- Turns two toothed belts together, one at each side of a sliding door, so that the door rises level.
- All positions are along the shaft from the robot's centre plane.
- Bearings: two type 608, bore 8 mm, from 162 to 169 mm on each side.
- Pulleys: bore 8 mm, from 169 to 190 mm on each side, pitch radius 11.9 mm. An M4 set screw sits at 173.5 mm.
- Gearmotor: hollow 8 mm output from 113 to 154 mm on the right, with an M4 set screw at 117 mm.
- Torque: 0.44 N m, half to each pulley, in both directions.
- The shaft is pushed in from one end, through the motor and both bearings.
- Door sides may differ by 0.1 mm at most through twist.
- Yearly number: 2,000.

Twist is the question here, since the motor sits near one end. The far pulley takes 0.22 N m over 290 mm. In 8 mm steel that turns it by 220 x 290 / (80,000 x 402) = 0.002 rad, or 0.02 mm at the belt. The bearings' own bore is stiff enough, and no larger shaft with stepped ends is needed.

I cut it from hardened ground shafting, 378 mm long, with a g6 fit. The bearings slide on without further grinding. Both ends are chamfered by 0.5 mm to lead it through motor and bearings.

Three flats, 6 mm long and 0.5 mm deep, lie under the set screws. They give the screws a seat that turns with the shaft. They also keep the screws' marks below the round surface, so the shaft can be drawn out again for repair.

All three flats face the same way and can be ground in one clamping.

CAD program (CadQuery, mm):

```python
"""Lower shaft."""

import cadquery as cq

WIDTH = 440
HALF_W = WIDTH / 2
SHEET_T = 2
DOORS = {  # inset from the outline and motor side
    "lower": dict(inset=18, side=1),
    "upper": dict(inset=0, side=-1),
}
YOKE_INSET = 10
GUIDE_H = 13
SHAFT_D = 8
SHAFT_FLAT = 3.5
MOTOR_X = 124
MOTOR_COLLAR = -7
for door in DOORS.values():
    door["leg"] = HALF_W - door["inset"] - YOKE_INSET  # outer face of the yoke's legs
    door["seat"] = door["leg"] - SHEET_T - GUIDE_H  # face of the mast under the rail

SET_SCREWS = {name: [(x, 0) for x in (d["seat"] - 3.5, 3.5 - d["seat"], d["side"] * (MOTOR_X + MOTOR_COLLAR))] for name, d in DOORS.items()}
BREAK = 0.5
SHAFT_FIT = 0.01  # g6
FLAT_L, SHAFT_PAST = 6, 12
name = "lower"

half_length = DOORS[name]["seat"] + SHAFT_PAST
shaft = (
    cq.Workplane("YZ", origin=(-half_length, 0, 0))
    .circle((SHAFT_D - SHAFT_FIT) / 2)
    .extrude(2 * half_length)
    .edges("%CIRCLE")
    .chamfer(BREAK)
)
flats = (
    cq.Workplane("XY", origin=(0, 0, SHAFT_FLAT))
    .pushPoints(SET_SCREWS[name])
    .rect(FLAT_L, 2 * SHAFT_D)
    .extrude(SHAFT_D - SHAFT_FLAT)
)

result = shaft.cut(flats)
```
